In a 300 kN shear, a hydraulic cylinder stands on this plate and pushes it down, and two columns that rise from the plate's ends pull the blade after it. From the middle of the upper face, the columns' 48 mm necks pass through at ±130 mm, with 60 mm shoulders and 3 mm fillets on top and M42 nuts on 68 mm washers below, their necks being cut to suit the plate; the 125 mm bore cylinder offers two M16 threads at ±22 mm on the same line and can pull back with 229 kN. A switch flag needs two M5 threads in one end face, 24.5 mm below the upper face and 8 and 30 mm to the right of the middle as one faces that end; 200 plates are needed a year.

This is a short beam in bending, stretched along its underside. Half the push acts about 26 mm from the middle, so the moment is 150 kN x 104 mm = 15.6 kN m.

I make it 106 mm wide, 50 mm thick and 340 mm long. With the screw channel taken off, its section modulus is about 36,700 mm³, which gives 425 MPa. Mild steel would yield, so it is 42CrMo4, quenched and tempered to 650 MPa.

Screw holes or counterbores would break into the most stretched face. Instead, the M16 heads sit in one channel, 26 mm wide and 15 mm deep, that runs lengthwise and ends 45 mm short of each column's axis.

Both column seats are bored in one set-up so that the columns stand parallel. Their upper mouths are chamfered 3 mm to clear the fillets.

As drawn, the tap drill for the flag screw nearer the middle ends 0.5 mm from a column's bore, and the drill's point would break through. Before the plate is made, both flag holes must become 4 mm shallower, drilled 12.2 mm and threaded 10.6 mm deep, for M5x12 screws instead of M5x16.

The model, in CadQuery:

```python
"""Shear bottom plate. z = 0 is the machine's table level, 345 mm above the middle of the plate's upper face."""

import cadquery as cq

BENCH_H = 850
TABLE_T = 15
TABLE_Z = BENCH_H + TABLE_T
COLUMN_NECK = 48
EDGE = 1.5
LEAD_IN = 1
NECK_FILLET = 3
PLATE_W = 106
SPAN, LENGTH = 260, 340
PLATE = (-395, -345)  # underside and top
SCREW_CHANNEL, CHANNEL_END = (26, 15), 45  # the heads of the cylinder's screws lie in a channel along the plate, so that no hole breaks its stretched face
CYLINDER_SCREW_CLEARANCE = 17.5  # M16
CYLINDER_SCREW_SPACING = 44
SWITCH_Z = 478
FLAG_T = 3
UPPER_TRIP, LOWER_TRIP = 1, 34  # the strokes at which the flag's edges reach its two switches
FLAG_Z = SWITCH_Z + (LOWER_TRIP + UPPER_TRIP) / 2 - TABLE_Z
FLAG_SCREW_D, FLAG_SCREW_PITCH, FLAG_SCREW_LENGTH = 5, 0.8, 16
FLAG_SCREWS = [(-30, 0), (-8, 0)]

# 300 kN between the columns stretches its underside to about 425 MPa; the steel yields at 650
plate = (
    cq.Workplane("XY", origin=(0, 0, PLATE[0]))
    .rect(PLATE_W, LENGTH)
    .extrude(PLATE[1] - PLATE[0])
    .edges("|Z")
    .chamfer(EDGE)
    .faces("<Z or >Z")
    .edges()
    .chamfer(EDGE)
)

# Column bores, with chamfers on their mouths; the columns bear on the top face
plate = (
    plate.faces(">Z")
    .workplane(origin=(0, 0, PLATE[1]))
    .pushPoints([(0, -SPAN / 2), (0, SPAN / 2)])
    .hole(COLUMN_NECK)
)
plate = plate.faces(">Z").edges("%CIRCLE").chamfer(NECK_FILLET)
plate = plate.faces("<Z").edges("%CIRCLE").chamfer(LEAD_IN)

screw_channel = (
    cq.Workplane("XY", origin=(0, 0, PLATE[0]))
    .rect(SCREW_CHANNEL[0], SPAN - 2 * CHANNEL_END)
    .extrude(SCREW_CHANNEL[1])
    .edges("|Z")
    .fillet(12)
)
plate = plate.cut(screw_channel)

# Clearance holes for the cylinder's screws
plate = (
    plate.faces(">Z")
    .workplane(origin=(0, 0, PLATE[1]))
    .pushPoints([(0, -CYLINDER_SCREW_SPACING / 2), (0, CYLINDER_SCREW_SPACING / 2)])
    .hole(CYLINDER_SCREW_CLEARANCE)
)

# Blind threads for the flag's screws; the tap drill goes two pitches further
thread_depth = FLAG_SCREW_LENGTH + 2 * FLAG_SCREW_PITCH - FLAG_T
flag_end = cq.Workplane("XZ", origin=(0, LENGTH / 2, FLAG_Z))
threads = flag_end.pushPoints(FLAG_SCREWS).circle(FLAG_SCREW_D / 2).extrude(thread_depth)
tap_drills = (
    cq.Workplane("XZ", origin=(0, LENGTH / 2, FLAG_Z))
    .pushPoints(FLAG_SCREWS)
    .circle((FLAG_SCREW_D - FLAG_SCREW_PITCH) / 2)
    .extrude(thread_depth + 2 * FLAG_SCREW_PITCH)
)
plate = plate.cut(threads).cut(tap_drills)

result = plate
```
